A cable arm rides on top of a gantry's carriage, on a welded post of rectangular tube, 100 mm along the travel and 150 across. The carriage offers only the top edge of a 20 mm plate. Taking the post's centre as datum, that edge runs along the travel under the centreline, from 18 mm left of the datum to the right, with M10 threads at 75, 105 and 135 mm. The part joins post and edge. It also carries a cable cleat, 20 × 124 mm, centred 162 mm to the right and 18 mm behind the centreline, with two M5 screws 110 mm apart across the travel. A cable chain of about 50 N hangs 256 mm in front. One per machine, 40 a year.

The post stands partly beside the edge that carries it, so a flat plate has to bridge the two. The chain's 50 N × 256 mm gives 12.8 N m. Through the row of M10 holes, an 8 mm plate 234 long has a section modulus of 2,140 mm³ and sees 6 N/mm². The 8 mm also gives the cleat's M5 screws ample thread.

Post and cleat set the outline. To the left and on both long sides the plate reaches 8 mm past the tube, room for a weld all round. To the right it ends just beyond the cleat. That makes 234 × 166 mm, with corners of 8 mm.

It is laser cut from S235, and the holes are finished after the post is welded on, so the heat can't shift them. The first screw is 25 mm from the tube's wall, clear of the weld.

The model, in CadQuery:

```python
"""Arm foot.

The origin is the middle of the plate's underside, 59 to the right of the post's centre; y points to the back.
ARM_FOOT_X and ARM_SCREW_X are measured from the carriage's middle, 260 to the right of the post's centre.
"""

import cadquery as cq

CLEAR = {4: 4.5, 5: 5.5, 6: 6.6, 8: 9, 10: 11, 12: 13, 16: 18}
CLEAT_SCREWS = 110
ARM_FOOT, ARM_FOOT_X, ARM_SCREW_X = (234, 166, 8), -201, (-185, -155, -125)
ARM_CLEAT_AT = (103, 18)  # on the arm's foot

corner = 8

result = (
    cq.Workplane("XY")
    .box(*ARM_FOOT, centered=(True, True, False))
    .edges("|Z")
    .fillet(corner)
    .faces(">Z")
    .workplane(origin=(0, 0, 0))
    .pushPoints([(x - ARM_FOOT_X, 0) for x in ARM_SCREW_X])
    .hole(CLEAR[10])
    .faces(">Z")
    .workplane(origin=(0, 0, 0))
    .pushPoints([(ARM_CLEAT_AT[0], ARM_CLEAT_AT[1] + dy) for dy in (-CLEAT_SCREWS / 2, CLEAT_SCREWS / 2)])
    .hole(5)
)
```
